The vertical axis of a pipetting head hangs on a lead screw motor. This shelf carries the motor on an upright plate.

Datum: the plate's face is X 0, the screw's axis Y 0, the motor's mounting face Z 0 with the motor above.

- Plate: three countersunk M3 holes at Y -9, 7 and 24, Z -4.
- Motor: 42 mm square, axis at X 22; boss 22 mm across, 2 high; M3 threads on a 31 mm square.
- Pressing on tips pushes the motor up with 120 N.
- At the top of travel the screw's nut, 22 mm across, rises to Z -8, and its two screw heads, within that circle, to Z -6.3.
- Home sensor, M5 x 0.5, 25 long, upright at X 21, Y 26, its face at Z -10.5. It is adjusted by its thread.
- Rising parts of the head limit the room to X 45, Y 32 and, below, Z -11.
- Wiped with 70% ethanol. We need 100 a year.

The shelf is a short bracket loaded upward by 120 N, 22 mm from the plate: 2.6 N·m at its root. I mill it from a block of aluminium 6061, 43 x 52 x 8 mm, and anodise it. The root sees 2,640 / (52 x 8² / 6) = 4.8 MPa.

The thickness serves the screws more than the stress. They sit at mid-height, 4 mm below the edge on which the shelf tips, so they share 2,640 / 4 = 660 N, or 220 N each. Their M3 threads are 7.5 mm deep and end short of the motor's bore.

That bore is 22.1 mm, so the motor's boss centres the screw. Below it I sink a 25 mm pocket, 3 mm deep. At the top of travel the nut's screw heads rise into it; the bore alone would leave them only 0.2 mm at the side.

The front and outer side end flush with the motor. On the sensor's side the shelf runs on to Y 31 to hold the M5 thread, 1 mm clear of the rising head.

The part in OpenSCAD (millimetres):

```openscad
// Z shelf. The brief's datum (plate's face, screw's axis, motor's mounting face)
// lies at [-29, -46, 393] here; the axes point the same way.

$fn = 96;
eps = 0.01;

PITCH = 0.5;  // M3, ISO metric coarse threads
CLEAR = 3.4;  // M3, ISO 273 clearance holes

SLIDE_X = [-35, -29];
Z_SCREW = [-7, -46];
Z_SHELF = [385, 393];
NUT_ROOM = [25, 3];
Z_SHELF_SCREWS = [-55, -39, -22];
Z_SENSOR = [-8, -20];

module block(x, y, z) {
    translate([x[0], y[0], z[0]])
        cube([x[1] - x[0], y[1] - y[0], z[1] - z[0]]);
}

// A hole from the origin up along +z.
module drill(d, depth) {
    translate([0, 0, -eps])
        cylinder(d = d, h = depth + eps);
}

// A blind thread, with its core hole two pitches deeper.
module tap(d, depth) {
    drill(d, depth);
    drill(d - PITCH, depth + 2 * PITCH);
}

module through(place, d) {
    translate([place[0], place[1], Z_SHELF[0]])
        drill(d, Z_SHELF[1] - Z_SHELF[0] + eps);
}

difference() {
    block([SLIDE_X[1], 14], [-67, -15], Z_SHELF);

    translate([Z_SCREW[0], Z_SCREW[1], Z_SHELF[0]])
        drill(NUT_ROOM[0], NUT_ROOM[1]);
    through(Z_SCREW, 22.1);

    // NEMA 17
    for (x = [-31 / 2, 31 / 2], y = [-31 / 2, 31 / 2])
        through(Z_SCREW + [x, y], CLEAR);

    through(Z_SENSOR, 5);

    for (y = Z_SHELF_SCREWS)
        translate([SLIDE_X[1], y, (Z_SHELF[0] + Z_SHELF[1]) / 2])
            rotate([0, 90, 0])
                tap(3, 7.5);
}
```
